We need the outer link of a wafer robot's arm: it stands on the elbow hub, carries the wrist post 133.35 mm away, and houses the belt between them.

Origin: elbow axis at the link's underside, x toward the wrist.
- Elbow hub, below: a Ø25 pilot 3.5 mm high, three M3 threads on a 17 mm radius at 70°, 180° and 290°, and a diamond pin, Ø2.96, at 125°. A fixed pulley stands up through the middle.
- Wrist post: its Ø28 flange sits at 7 mm, with a Ø14 spigot 1 mm long below and four M2.5 screws on a 10.4 mm radius. Hose and leads, side by side 3.8 mm wide, enter it from underneath.
- Belt: 7.5 to 13.5 mm high. Its tensioner, a Ø16 idler at (97, −12.8) and 8 to 13 mm high, bears on the belt's back and needs an M2.5 thread at (95.1, −12.3). A Ø3 probe must reach the idler from the −y side at x = 97.
- Covers: sheet 1.5 mm thick, eight M2 screws.

The wrist's Ø48 hub turns round the post from 7.2 mm up, and the rest of the wrist above 19.5 mm; the inner link is 1 mm below. Tilt: 7.1 N·m at the elbow, 3.5 at the wrist. Output is 400 a year, cleanroom.

The link is an open tray, 19 mm high, milled from 6061 plate and anodised. Opening it upward lets belt and tensioner be reached without removing the link. The floor is 4 mm and the walls 3 mm. The ends have radii of 34 and 29.5 mm, so the link tapers toward the lighter load.

At the elbow a Ø25.04 hole centres the link on the hub's pilot. Three countersunk screws hold it and a reamed hole on the pin sets its angle.

At the wrist a Ø28 boss rises to 7 mm, with a Ø14 socket for the spigot. The extra height gives the M2.5 threads 4.7 mm of depth. A groove, 7 mm wide, is cut through the boss to 1.2 mm above the underside, so that hose and leads can come up inside the post.

Eight bosses in the wall take the cover screws. The covers lie flush in a 1.5 mm recess with a 1.2 mm lip, 0.5 mm under the wrist. A Ø3 hole in the −y side, 9 mm up, admits the tension probe, which pushes the idler against the belt.

The model, in FreeCAD:

```python
"""Outer link."""

import math
import FreeCAD as App
import Part
from FreeCAD import Vector

EDGE = 0.4
LEAD_IN = 0.3
IDLER_THROW = 2
LINK = 133.35
OUTER_H = 19
OUTER_ENDS = (34, 29.5)
PROBE_X, PROBE_Z, PROBE_D = 97, 9, 3
WALL = 3
LIP = 1.2
FLOOR_T = 4
LID_T = 1.5
POCKET_R = 3.5
HUB_SCREW_R = 17
HUB_SCREW_ANGLES = (70, 180, 290)
HUB_DOWEL_ANGLE = 125
HUB_PILOT = 25
ARM_POST_SEAT = 1
WRIST_BOSS_D = 28
WRIST_BOSS_H = 7
WRIST_SPIGOT = 14
WRIST_SCREW_R = 10.4
GROOVE_W, GROOVE_L, GROOVE_DEPTH = 7, 36, 2.8  # hose grooves
OUTER_IDLER = Vector(PROBE_X, -12.8, 0)
OUTER_IDLER_TURN = 165
BLADE_THREAD = 2.85
PITCH = {2: 0.4, 2.5: 0.45, BLADE_THREAD: 0.635, 3: 0.5, 4: 0.7, 5: 0.8, 6: 1}
CLEARANCE = {2: (2.4, 4.5), 2.5: (2.9, 5), 3: (3.4, 6), 4: (4.5, 7.5), 5: (5.5, 10), 6: (6.6, 11)}
ROOT, TIP = Vector(0, 0, 0), Vector(LINK, 0, 0)


def polar(r, angle, about=ROOT):
    return about + Vector(r * math.cos(math.radians(angle)), r * math.sin(math.radians(angle)), 0)


def circle_of(r, angles, about=ROOT):
    return [polar(r, a, about) for a in angles]


def drilled(points, z, d, depth):
    """Holes that run down from a level face at z."""
    return [Part.makeCylinder(d / 2, depth, p + Vector(0, 0, z - depth)) for p in points]


def sunk(points, z, size, depth):
    d, head_d = CLEARANCE[size][0], 2.24 * size  # ISO 10642
    sink = (head_d - d) / 2
    heads = [Part.makeCone(d / 2, head_d / 2 + 0.1, sink + 0.1, p + Vector(0, 0, z - sink)) for p in points]
    return drilled(points, z, d, depth) + heads


def tapped(points, z, size, depth, through=False):
    holes = drilled(points, z, size, depth)
    if not through:
        core = round((size - PITCH[size]) * 20) / 20
        holes += drilled(points, z, core, depth + 3 * PITCH[size])
    return holes


def line(a, b):
    return Part.LineSegment(a, b).toShape()


def arc(centre, a, b):
    """The shorter arc from a to b."""
    middle = (a - centre) + (b - centre)
    middle.normalize()
    return Part.Arc(a, centre + middle * (a - centre).Length, b).toShape()


def layer(edges, low, high):
    """The solid within these edges, from one height to another."""
    face = Part.Face(Part.Wire(Part.sortEdges(edges)[0]))
    face.translate(Vector(0, 0, low))
    return face.extrude(Vector(0, 0, high - low))


HUB_SCREWS, HUB_DOWEL = circle_of(HUB_SCREW_R, HUB_SCREW_ANGLES), [polar(HUB_SCREW_R, HUB_DOWEL_ANGLE)]
WRIST_POST_SCREWS = circle_of(WRIST_SCREW_R, range(45, 360, 90), TIP)


def eccentric_screw(idler, turn=0):
    """It lies along the belt from the idler's centre, so that the idler stands in the middle of its take-up."""
    return [polar(IDLER_THROW, turn, idler)]


def along_link(ends, inset, xs, end, angles):
    """Points inset from a link's edge: at xs on both sides, and at these angles round one end."""
    flank = [Vector(x, way * (ends[0] + (ends[1] - ends[0]) * x / LINK - inset), 0) for x in xs for way in (-1, 1)]
    return flank + circle_of(ends[end] - inset, angles, TIP * end)


LONG_SCREWS, END_SCREWS = along_link(OUTER_ENDS, 4.6, (30, 86), 0, (135, 225)), along_link(OUTER_ENDS, 4.6, (110,), 1, ())
LID_SCREWS = LONG_SCREWS + END_SCREWS


def link_outline(ends, inset=0):
    """Two round ends, a link's length apart, and their tangents."""
    r0, r1 = ends[0] - inset, ends[1] - inset
    lean = math.degrees(math.acos((r0 - r1) / LINK))
    root_a, root_b = polar(r0, lean), polar(r0, -lean)
    tip_a, tip_b = polar(r1, -lean, TIP), polar(r1, lean, TIP)
    return [
        Part.Arc(root_a, Vector(-r0, 0, 0), root_b).toShape(),
        line(root_b, tip_a),
        Part.Arc(tip_a, Vector(LINK + r1, 0, 0), tip_b).toShape(),
        line(tip_b, root_a),
    ]


def link_room(ends, screws, boss_d):
    """The hollow of a link, with a boss in its wall for each cover screw."""
    r0, r1 = ends[0] - WALL, ends[1] - WALL
    lean = math.degrees(math.acos((r0 - r1) / LINK))
    r = r0 - POCKET_R
    reach = boss_d / 2 + POCKET_R  # from a boss to the centres of its fillets
    edges, backs = [], []
    for way in (1, -1):
        # from the tip to the root, along one side
        out, along = polar(1, way * lean), polar(1, way * (lean + 90))
        here = polar(r1, way * lean, TIP)
        for at in sorted([s for s in screws if s.y * way > 0], key=lambda s: -s.x):
            if at.x > 0:
                rise = r - at.dot(out)
                half = math.sqrt(reach ** 2 - rise ** 2)
                c0, c1 = [at + out * rise + along * (k * half) for k in (-1, 1)]
                w0, w1 = c0 + out * POCKET_R, c1 + out * POCKET_R
                edges.append(line(here, w0))
            else:
                angle = math.degrees(math.atan2(at.y, at.x))
                turn = math.degrees(math.acos((r ** 2 + at.Length ** 2 - reach ** 2) / (2 * r * at.Length)))
                a0, a1 = angle - way * turn, angle + way * turn
                c0, c1 = polar(r, a0), polar(r, a1)
                w0, w1 = polar(r0, a0), polar(r0, a1)
                bend = polar(r0, way * lean)
                edges += [line(here, bend), arc(ROOT, bend, w0)]
            b0, b1 = [c + (at - c) * (POCKET_R / reach) for c in (c0, c1)]
            edges += [arc(c0, w0, b0), arc(at, b0, b1), arc(c1, b1, w1)]
            here = w1
        backs.append(here)
    edges.append(arc(ROOT, backs[0], backs[1]))
    edges.append(arc(TIP, polar(r1, -lean, TIP), polar(r1, lean, TIP)))
    return edges


def hose_groove():
    x0, x1, r = LINK - GROOVE_L, LINK, GROOVE_W / 2
    return [
        line(Vector(x0, -r, 0), Vector(x1, -r, 0)),
        Part.Arc(Vector(x1, -r, 0), Vector(x1 + r, 0, 0), Vector(x1, r, 0)).toShape(),
        line(Vector(x1, r, 0), Vector(x0, r, 0)),
        Part.Arc(Vector(x0, r, 0), Vector(x0 - r, 0, 0), Vector(x0, -r, 0)).toShape(),
    ]


probe_y = OUTER_ENDS[0] + (OUTER_ENDS[1] - OUTER_ENDS[0]) * PROBE_X / LINK + 0.1

OUTER = dict(
    seat=drilled([TIP], WRIST_BOSS_H, WRIST_SPIGOT, ARM_POST_SEAT + 0.2),
    post=tapped(WRIST_POST_SCREWS, WRIST_BOSS_H, 2.5, 4.7),
    idler=tapped(eccentric_screw(OUTER_IDLER, OUTER_IDLER_TURN), FLOOR_T, 2.5, FLOOR_T, True),
    pilot=drilled([ROOT], FLOOR_T, HUB_PILOT + 0.04, FLOOR_T),
    hub=sunk(HUB_SCREWS, FLOOR_T, 3, FLOOR_T),
    dowel=drilled(HUB_DOWEL, FLOOR_T, 3, FLOOR_T),
    cover=tapped(LID_SCREWS, OUTER_H - LID_T, 2, 5.5),
    probe=[Part.makeCylinder(PROBE_D / 2, WALL + 0.5, Vector(PROBE_X, -probe_y, PROBE_Z), Vector(0, 1, 0))])

link = layer(link_outline(OUTER_ENDS), 0, OUTER_H)
rims = [e for e in link.Edges if min(abs(e.CenterOfMass.z), abs(e.CenterOfMass.z - OUTER_H)) < 1e-4]
link = link.makeChamfer(EDGE, rims)

link = link.cut(layer(link_outline(OUTER_ENDS, LIP), OUTER_H - LID_T, OUTER_H))
land = [f for f in link.Faces if abs(f.CenterOfMass.z - OUTER_H) < 1e-4][0]
mouth = min(land.Wires, key=lambda w: w.Length)
link = link.makeChamfer(LEAD_IN, mouth.Edges)

link = link.cut(layer(link_room(OUTER_ENDS, LID_SCREWS, 5.6), FLOOR_T, OUTER_H))
wrist_boss = Part.makeCylinder(WRIST_BOSS_D / 2, WRIST_BOSS_H - FLOOR_T, Vector(LINK, 0, FLOOR_T))
link = link.fuse(wrist_boss).removeSplitter()
link = link.cut(layer(hose_groove(), FLOOR_T - GROOVE_DEPTH, WRIST_BOSS_H))
for holes in OUTER.values():
    for hole in holes:
        link = link.cut(hole)

result = link.removeSplitter()
Part.show(result)
```
